At each top corner of an autoclave's cabinet, a sheet deck lies on the end of an aluminium post. A cap has to clamp the deck there, hide the joint and take knocks when the machine is wheeled about.

Datum: the post's outer corner, level with the deck's top; x and y run along the two sides, z up.

- Post: outer faces at x = 0 and y = 0, corner R14, 33 mm along each side. M6 thread at (9, 9).
- Deck: 1.2 mm thick, same corner, with a 6.6 mm hole at (9, 9). Its folded rails lie flush with the post's faces, start 33.5 mm from the corner and reach down to z = -21.
- Load: on a 10° slope the 117 kg machine may lean on a wall by one cap: 117 x 9.81 x sin 10° = 199 N.
- Wiped daily with wet cloths; no sharp edges.
- Quantity: 8,000 a year.

A thin shape with a rounded corner, needed 8,000 times a year, suits zinc die casting. Chrome plating lets it be wiped wet.

A 4 mm plate lies on the deck, and one sunk M6 screw at (9, 9) clamps cap, deck and post together. The countersink is about 3.4 mm deep, so the plate holds the whole head.

Outside, a skirt hangs 22 mm down, 1 mm past the deck's rails. Its arms reach 37 mm from the corner at the bottom and about 35.7 mm at deck level, so they cover the gap between post and rail at 33 to 33.5 mm.

The skirt is 2.1 mm thick and clears the post by 0.5 mm at its lower edge. A knock closes that gap, and the post then takes the 199 N.

Inside and outside both have 0.5° of draft, which zinc allows and which keeps the wall even. The draft takes 22 x tan 0.5° = 0.19 mm of the 0.5 mm gap, so 0.31 mm is left at deck level. A folded rail can stand 0.2 mm out, and the sunk screw keeps the cap from shifting, so with 1° of draft, which leaves only 0.12 mm, the cap could jam. The skirt is open at the ends of its arms, where the die's halves shut on each other. Those ends lean 3.5°, so the halves meet without rubbing. The top edges are rounded 1 mm. The die's halves part along the skirt's lower edge, where flash would leave a square edge sharp to a wiping hand. So it is trimmed and polished before plating, to a radius of at least 0.3 mm inside and out.

CAD program (build123d, mm):

```python
"""Corner cap."""

from build123d import *

CUT = Mode.SUBTRACT
UPRIGHT_R = 14
PORT_AT = 9
CAP_ARM, CAP_ARM_W, CAP_TOP, CAP_SKIRT, CAP_PROUD = 37, 12, 4, 22, 2.6
CAP_END_LEAN = 3.5  # the halves of the die shut on each other in line with the ends of the arms


def cap_hollow():
    with BuildPart() as hollow:
        with BuildSketch(Plane.XY.offset(-CAP_SKIRT)):
            with Locations((-0.5, -0.5)):
                RectangleRounded(150, 150, UPRIGHT_R + 0.5, align=(Align.MIN, Align.MIN))
        extrude(amount=CAP_SKIRT, taper=0.5)  # more draft would jam the cap on the deck's rails
    return hollow.part


def cap_reach():
    """The room within the leaning ends of the cap's arms."""
    with BuildPart() as reach:
        with BuildSketch(Plane.XY.offset(-CAP_SKIRT)):
            Rectangle(2 * CAP_ARM, 2 * CAP_ARM)
        extrude(amount=CAP_SKIRT + CAP_TOP, taper=CAP_END_LEAN)
    return reach.part


p, a, w = -CAP_PROUD, CAP_ARM + CAP_PROUD, CAP_ARM_W
with BuildPart() as cap:
    with BuildSketch(Plane.XY.offset(-CAP_SKIRT)) as plan:
        Polygon((p, p), (a, p), (a, w), (2 * w, w), (w, 2 * w), (w, a), (p, a), align=None)
        fillet(plan.vertices().sort_by_distance((p, p))[1:3], 2)
        fillet(plan.vertices().sort_by_distance((p, p))[0], UPRIGHT_R + CAP_PROUD)
    extrude(amount=CAP_SKIRT + CAP_TOP, taper=0.5)
    add(cap_reach(), mode=Mode.INTERSECT)
    fillet(cap.edges().group_by(Axis.Z)[1].sort_by_distance((p, p))[-4:], 1.5)
    fillet(cap.edges().group_by(Axis.Z)[-1], 1)
    add(cap_hollow(), mode=CUT)
    fillet(cap.edges().group_by(Axis.Z)[0], 0.3)  # the die parts here: trimmed and polished before plating
    with Locations((PORT_AT, PORT_AT, CAP_TOP)):
        CounterSinkHole(3.3, 6.72, counter_sink_angle=90)  # ISO 10642 M6

result = cap.part
```
